Two fixed studs in each safe door (1600 a year) guide the boltwork and stop its stroke. Heights are from the door plate's inner face.

Three 3 mm sheets are stacked on each stud and must stay free to move: a bolt link with a 10.4 mm slot, underside at 9 mm; a crank with a 10.3 mm hole, from 12.2 mm; and the carrier, with a 10.4 mm slot, from 15.4 to 18.4 mm. An M10 washer, 2 mm thick, and a DIN 6799 clip of size 8 keep them on. The cover is at 50 mm.

The ends of the carrier's slots strike the studs at the end of each stroke; the link's slot has 1 mm to spare there. If somebody hangs 200 N on the handle, the carrier pushes with 870 N, shared by the two studs. They stand 300 mm apart, and the handle drives the carrier 28 mm off the middle between them. A blind hole in the plate, 8 mm wide and 5 mm deep, marks the place. Parts are greased.

A 10 mm journal gives the slots 0.4 mm of play and the crank 0.3 mm. Below it a collar, 18 mm in diameter and 9 mm high, holds the link at its level, with 3.8 mm of bearing beside the slot on each side.

The stud nearer to the drive takes 870 x (150 + 28) / 300 = 516 N. It acts at the carrier's middle, 7.9 mm above the collar: 516 x 7.9 / 98 = 42 MPa in the journal. The collar then widens the root where it is welded.

The clip's groove is 8 mm in diameter and 1.05 mm wide, and starts at 21.2 mm. Three sheets and the washer take 11 of the 12.2 mm above the collar, so 1.2 mm stay free and nothing binds. The stud ends at 25.4 mm.

A 7.9 mm foot, 4 mm long, locates it in the blind hole for welding. Hence S235. Everything is turned in one chucking.

The model, in OpenSCAD:

```openscad
// Guide stud.

$fn = 96;

T = 3;
STUD_D = 10;
LINK_Z = 9;
FOOT_D = 7.9;
FOOT_L = 4;
STUD_CLIP_D = 8;        // groove for DIN 6799 8
STUD_CLIP_W = 1.05;
COLLAR_D = 18;
CRANK_Z = LINK_Z + T + 0.2;
CARRIER_Z = CRANK_Z + T + 0.2;
WEB_Z = CARRIER_Z + T;
STUD_GROOVE = WEB_Z + 2.8;
STUD_TOP = WEB_Z + 7;
CHAMFER = 0.5;
eps = 0.01;

module make_ring(outside, bore, height) {
    linear_extrude(height)
        difference() {
            circle(d = outside);
            circle(d = bore);
        }
}

module stud() {
    difference() {
        union() {
            cylinder(d = COLLAR_D, h = LINK_Z);
            // pin with chamfered tip
            rotate_extrude()
                polygon([
                    [0, eps],
                    [STUD_D / 2, eps],
                    [STUD_D / 2, STUD_TOP - CHAMFER],
                    [STUD_D / 2 - CHAMFER, STUD_TOP],
                    [0, STUD_TOP]
                ]);
            translate([0, 0, -FOOT_L])
                cylinder(d = FOOT_D, h = FOOT_L + 2 * eps);
        }
        translate([0, 0, STUD_GROOVE])
            make_ring(STUD_D + 2 * eps, STUD_CLIP_D, STUD_CLIP_W);
    }
}

stud();
```
